A sewer crawler is lowered into the manhole on a pole, and this part spreads the pole's pull to two lifting hooks, 59 mm either side of the middle, with jerks of 170 N. In its middle it takes an upright M8 stem, locked by a thin nut 13 mm across flats on top, and an M3 screw 9.5 mm to one side whose head keeps that nut from turning. Each hook hangs in a square tube, 17 mm inside, which starts 36 mm from the middle and is held by an M4 screw from the front at 42 mm, 4 mm below this part's centre line; the hooks' nuts need the tubes free from 54 mm outward. It gets wet and is knocked about, and 30 are made a year.

A length of standard 16 mm square bar does the whole job. It slides into the 17 mm tubes with 1 mm to spare, and at 30 a year it needs only a saw and a drilling jig. 6063-T6 is light and stands the wet without a coating.

The bar is 100 mm long. Its ends lie at 50 mm, so each tube overlaps it by 14 mm and the hooks' nuts stay free.

The stem's M8 thread goes right through, giving 16 mm of engagement. This is also the weakest section: 85 N at each hook, 59 mm out, gives 85 x 59/((16 - 8) x 16²/6) = 15 MPa, a small part of the alloy's yield.

The M4 holes for the tubes are tapped through from front to back. The M3 hole for the stop screw is blind, 7 mm deep from the top.

CAD program (build123d, mm):

```python
"""Crossbar."""

from build123d import *

SIDES = (1, -1)  # left, right
PITCH = {2: 0.4, 2.5: 0.45, 3: 0.5, 4: 0.7, 5: 0.8, 8: 1.25}
RUN_OUT = 2  # pitches of drilled hole under a blind thread
LID_THREAD = 7
SLEEVE_W = 20
SLEEVE_WALL = 1.5
SLEEVE_SCREW_Y, SLEEVE_SCREW_DROP = 42, 3.5
BAR_W, BAR_L = 16, 100
BAR_SHIFT = (SLEEVE_W - BAR_W) / 2 - SLEEVE_WALL  # the bar lies in the sleeves' upper front corner
STEM_D = 8
STOP_SCREW_Y = 9.5  # its head lies against a flat of the stem's nut


def shape(corners):
    """A closed outline through (x, y) or (x, y, corner radius)."""
    with BuildSketch() as sketch:
        with BuildLine():
            Polyline(*[c[:2] for c in corners], close=True)
        make_face()
        for x, y, *radius in corners:
            if radius and radius[0]:
                fillet(sketch.vertices().sort_by_distance((x, y, 0))[0], radius[0])
    return sketch.sketch


def section(corners):
    """The half section (radius, z) of a round piece, ready to revolve about z."""
    return Plane.XZ * shape(corners)


def bored(corners):
    """Cuts a hole of this half section (radius, z) at each of the current locations."""
    with BuildPart() as hole:
        revolve(section([(0, 0), *corners, (0, corners[-1][1])]), Axis.Z)
    add(hole.part, mode=Mode.SUBTRACT)


def tapped(d, depth):
    """Blind threads, with the tap drill's run-out."""
    core = (d - PITCH[d]) / 2
    bored([(d / 2, 0), (d / 2, -depth), (core, -depth), (core, -depth - RUN_OUT * PITCH[d])])


with BuildPart() as bar:
    Box(BAR_W, BAR_L, BAR_W)
    Hole(STEM_D / 2)
    with Locations((0, STOP_SCREW_Y, BAR_W / 2)):
        tapped(3, LID_THREAD)
    with Locations(Plane.YZ):
        with Locations(*[(s * SLEEVE_SCREW_Y, -BAR_SHIFT - SLEEVE_SCREW_DROP) for s in SIDES]):
            Hole(4 / 2)

result = bar.part
```
